Jaw shut; x from the plane where the jaws meet, z from the pivot toward the tip.
- One of two mirrored jaws of an air-driven sprue plier. It grips runners of 2 to 6 mm up to 34 mm ahead of the pivot, and senses them.
- Pivot: 3 mm pin at x 10.6, between cheeks 8.2 mm apart; opens 14 degrees.
- Toggle link: 3 mm thick, on a 2 mm pin at (15, -10.1); pushes with up to 131 N.
- Opening spring: 4.8 mm across, at z 7.1, ending at x 8.8. It keeps its direction while the jaw turns.
- Feeler: a 2 mm blade along the middle of the gripping face, on a 2 mm pin at (3.2, 12), reaching back to x 7.7. Stop pin 1.5 mm at (2.8, 24.1). Its spring, 2.2 mm across, ends at (10, 18.1).
- Switch: 4 mm round, 22 long, behind the feeler's magnet at z 29; it must slide for adjustment.
- 400 a year.

Strength at low weight, and teeth that last, point to 7075-T6, milled and hard anodised. The jaw is 8 mm thick, to run between the cheeks.

Eleven 90 degree vees at 2 mm pitch hold the runner. A 2.5 mm slot, 8 mm deep, splits them for the feeler.

The tail is forked round the link by a 3.2 mm slot. That leaves two 2.4 mm cheeks, so the pin is held at both ends: 131/(2 × 2 × 2.4) = 14 MPa of bearing pressure.

The switch lies in a keyhole groove along the back, where it can slide. The back slopes toward the tip, which brings the switch close to the magnet. Only 0.7 mm of metal is left between groove and feeler slot at the very tip, where little bending acts.

The spring's seat is oblong, 5.4 x 7.2 mm, because the jaw turns while the spring does not. The pivot hole is 3.1 mm, with the coating allowed for. Pin seats and groove are drilled in a jig. The seats of the two 2 mm pins are then reamed to 1.98 mm, for a press fit, and plugged while the jaw is anodised.

CAD program (CadQuery, mm):

```python
"""Upper jaw. With the slot for the feeler, and a keyhole groove for a 4 mm round switch in its back.
Here z runs from the rear face of the plier's body, so the pivot is at z 29.4."""

import math
import cadquery as cq

PRESS = -0.02
FINE_EDGE = 0.3
SWITCH_D = 4
SWITCH_NECK = 3
PIN = 2
PLIER_D = 30
JAW_PIVOT = (10.6, 29.4)
JAW_PIVOT_D = 3.1
JAW_T = 8
JAW_OPEN = 14
JAW_END = 65
TAIL_PIN = (15, 19.3)
LINK_SLOT = 3.2
TAIL_SLOT_AT = (8.2, 17.8)
TAIL_SLOT_D = 18
TOOTH_PITCH, TOOTH_DEPTH, TEETH, TOOTH_LAND = 2, 0.85, 11, 0.03
SEAT_W = 5.4
SEAT_RUN = 1.8
SEAT_X = 8.8
SEAT_Z = 36.5
POCKET_R = 0.5
JAW_TAIL = [(17.8, 19.6), (18.2, 12.7), (14.3, 12.2), (11, 17.5), (8, 24.4), (1.3, 32.5)]
JAW_THROAT_R = 3.2
HUMP_X = 21.5
HUMP_Z = 35.5
SENSOR_SUNK = 2.1
STRIP_X = 4.2
STRIP_Z = 44
SIDE_LINE = 1
SIDE_LINE_DEPTH = 0.5
SIDE_HOLE, SIDE_HOLE_D = (2.8, 53.5), 1.5  # for the feeler's stop pin
FEELER_PIVOT = (3.2, 41.4)
FEELER_SLOT_W = 2.5
FEELER_SLOT_X = 8
FEELER_SEAT = (10, 47.5)


def turned(point, angle, about=(0, 0)):
    """A point of a plane, turned anticlockwise about another."""
    c, s, u, v = math.cos(math.radians(angle)), math.sin(math.radians(angle)), point[0] - about[0], point[1] - about[1]
    return about[0] + u * c - v * s, about[1] + u * s + v * c


VEES = [JAW_END - TOOTH_PITCH * (k + 0.75) for k in range(TEETH)]
JAW_OUT, JAW_ALONG = (cq.Vector(x, 0, z) for x, z in (turned((1, 0), JAW_OPEN), turned((0, 1), JAW_OPEN)))  # the body's x and z, seen from an open jaw


def on_jaw(x, z):
    """Where a point of the body's plane lies on the open jaw."""
    x, z = turned((x, z), JAW_OPEN, JAW_PIVOT)
    return cq.Vector(x, 0, z)


HUMP, THROAT = on_jaw(HUMP_X, HUMP_Z), on_jaw(PLIER_D / 2, HUMP_Z)
HUMP_L = (JAW_END - HUMP.z) / JAW_ALONG.z
UPPER_BACK = [(p.x, p.z) for p in (HUMP + JAW_ALONG * HUMP_L, HUMP, THROAT)]


def round_corner(body, corner, r):
    """Rounds the edge across the jaw at a corner of its outline."""
    return body.edges(cq.selectors.NearestToPointSelector((corner[0], 0, corner[1]))).fillet(r)


# the jaw as it stands when shut, on the +x side, with its pivot and tail pin holes
part = (
    cq.Workplane("XZ")
    .polyline([(TOOTH_LAND, JAW_END), *UPPER_BACK, *JAW_TAIL, (TOOTH_LAND, VEES[-1] - TOOTH_PITCH)])
    .close()
    .extrude(JAW_T / 2, both=True)
    .moveTo(*JAW_PIVOT)
    .circle(JAW_PIVOT_D / 2)
    .moveTo(*TAIL_PIN)
    .circle((PIN + PRESS) / 2)
    .extrude(JAW_T, both=True, combine="cut")
    .edges("%CIRCLE")
    .chamfer(FINE_EDGE)
)
part = round_corner(part, UPPER_BACK[2], JAW_THROAT_R)
part = round_corner(part, UPPER_BACK[0], 1.5)
for corner in JAW_TAIL[1:3]:
    part = round_corner(part, corner, 1)

# teeth
for z in VEES:
    tooth_gap = (
        cq.Workplane("XZ")
        .polyline([(0, z - TOOTH_DEPTH), (TOOTH_DEPTH, z), (0, z + TOOTH_DEPTH)])
        .close()
        .extrude(JAW_T, both=True)
    )
    part = part.cut(tooth_gap)

# the fork for the link
fork = cq.Workplane("XZ").moveTo(*TAIL_SLOT_AT).circle(TAIL_SLOT_D / 2).extrude(LINK_SLOT / 2, both=True)
part = part.cut(fork)

# the pocket of the spring
spring_seat = (
    cq.Workplane("YZ")
    .center(0, SEAT_Z - SEAT_RUN / 2)
    .slot2D(SEAT_RUN + SEAT_W, SEAT_W, 90)
    .extrude(SEAT_X)
    .faces(">X")
    .edges()
    .fillet(POCKET_R)
)
part = part.cut(spring_seat)

# a slot in the toothed face, from the spring's seat out through the tip
feeler_slot = (
    cq.Workplane("YZ")
    .center(0, JAW_END)
    .slot2D(2 * (JAW_END - SEAT_Z) + FEELER_SLOT_W, FEELER_SLOT_W, 90)
    .extrude(FEELER_SLOT_X)
)
feeler_seat = cq.Workplane("YZ").center(0, FEELER_SEAT[1]).circle(FEELER_SLOT_W / 2).extrude(FEELER_SEAT[0])
part = part.cut(feeler_slot).cut(feeler_seat)

# the feeler's pivot and stop pin
pin_holes = (
    cq.Workplane("XZ")
    .moveTo(*FEELER_PIVOT)
    .circle((PIN + PRESS) / 2)
    .moveTo(*SIDE_HOLE)
    .circle(SIDE_HOLE_D / 2)
    .extrude(JAW_T, both=True)
)
part = part.cut(pin_holes)

# the keyhole groove for the switch
groove = (
    cq.Workplane(cq.Plane(HUMP - JAW_ALONG * 0.5, JAW_OUT, JAW_ALONG))
    .rect(2 * SENSOR_SUNK, SWITCH_NECK)
    .extrude(HUMP_L + 2)
    .moveTo(-SENSOR_SUNK, 0)
    .circle(SWITCH_D / 2)
    .extrude(HUMP_L + 2)
)
part = part.cut(groove)

for side in (-1, 1):
    side_line = (
        cq.Workplane("XZ")
        .workplane(offset=side * JAW_T / 2)
        .center(STRIP_X + SIDE_LINE / 2, JAW_END)
        .slot2D(2 * (JAW_END - STRIP_Z), SIDE_LINE, 90)
        .extrude(-side * SIDE_LINE_DEPTH)
    )
    part = part.cut(side_line)

result = part
```
